A lift's guide rail needs a backing inside a welded column. Take heights from the floor and widths from the rail's centre line.

The backing runs from the column's foot at 365 mm to its cap at 3,279 mm. The side wall's inner face, to which it is welded, is 44 mm to one side; the wall is 6 mm thick. Six ribs of 6 mm plate, every 500 mm from 600 to 3,100 mm, are welded to the wall, to the backing's rear and to the column's web 111 mm behind it, and reach 20 mm past the centre line. On its front a 10 mm pad is welded, reaching 30 mm towards the wall and 20 mm away from it.

Rail screws M8 come through the pad every 80 mm from 830 to 3,150 mm and reach 11 mm further. End stops are held by M12 screws at 737, 772, 3,208 and 3,243 mm, 5 mm off the centre line away from the wall; the worst pulls 7.5 kN.

A guide block 112 mm long pushes or pulls on the rail with up to 12 kN. Quantity: 150 a year.

Flat bar of 70 x 15 mm, sawn to 2,914 mm, needs no cutting to width. S235 suits the welds.

The width starts at the wall and runs 26 mm past the rail's centre, which leaves a 6 mm ledge beside the pad for its seam.

The thickness follows from the block's load. Spread over some 200 mm of length, 12 kN at 44 mm from the wall bends a section of 200 × 15²/6 = 7,500 mm³ to about 70 MPa, without counting the pad. The 6 mm wall can't hold that moment by itself: it would see 528,000 / (200 × 6²/6) = 440 MPa. The ribs take it, and the bar carries it to them in twist. Even if all 528 N m went to one rib, that makes 528,000 / (0.288 × 70 × 15²), about 116 MPa, under the 136 MPa at which S235 yields in shear. Fifteen millimetres also hold the full 11 mm of the M8 screws and give the M12 threads 1.25 diameters.

All 30 rail threads and the four for the stops go right through, so chips fall out. The rail's threads are tapped after welding, through the pad, so that they line up with the rail and not with a bar that the heat has moved.

The model, in CadQuery:

```python
"""Left rail bar. Along x as the height above the floor, its front on z = 0 and the rail on y = 0."""

import cadquery as cq


def grid(xs, ys):
    return [(x, y) for x in xs for y in ys]


def both(size):
    return -size, size


ARM_Z = 2250
LIFT_STROKE = (-1160, 640)
OVERRUN = 50
LIFT_RANGE = [end + way * OVERRUN for end, way in zip(LIFT_STROKE, both(1))]
HUB_Z = 235
HUB_H = 60
COVER_T = 30
GEAR_BEARING_Z = HUB_Z + HUB_H
DISC_T = 20
DISC_Z = GEAR_BEARING_Z + COVER_T
FOOT_T = 20
COLUMN_Z = DISC_Z + DISC_T + FOOT_T
CAP_Z = 3279
COLUMN_W = 350
WALL = 6
INSIDE_Y = COLUMN_W / 2 - WALL
RAIL_Y = 125
BAR_W = 70
BAR_T = 15
LIFT_GUIDE_PITCH = 80
CARRIAGE = (380, 340, 25)
END_FRAME_T = 3
BUFFER = (40, 40)
RAIL_Z = [ARM_Z + end + way * (CARRIAGE[0] / 2 + END_FRAME_T + BUFFER[1]) for end, way in zip(LIFT_RANGE, both(1))]
RAIL_L = RAIL_Z[1] - RAIL_Z[0]
STOP_Y = 120
STOP_SCREWS = (35, 70)


def spaced(length, pitch):
    """Screw places along a rail, from its middle."""
    count = int((length - pitch / 2) // pitch) + 1
    return [pitch * (k - (count - 1) / 2) for k in range(count)]


RAIL_SCREWS = [sum(RAIL_Z) / 2 + z for z in spaced(RAIL_L, LIFT_GUIDE_PITCH)]
END_SCREWS = [end + way * z for end, way in zip(RAIL_Z, both(1)) for z in STOP_SCREWS]
BAR_Y = INSIDE_Y - RAIL_Y  # from the rail to the side plate

result = (
    cq.Workplane("XY")
    .box(CAP_Z - COLUMN_Z, BAR_W, BAR_T, centered=False)
    .translate((COLUMN_Z, BAR_Y - BAR_W, -BAR_T))
    .faces(">Z")
    .workplane(origin=(0, 0, 0))
    .pushPoints(grid(RAIL_SCREWS, [0]))
    .hole(8)
    .pushPoints(grid(END_SCREWS, [STOP_Y - RAIL_Y]))
    .hole(12)
)
```
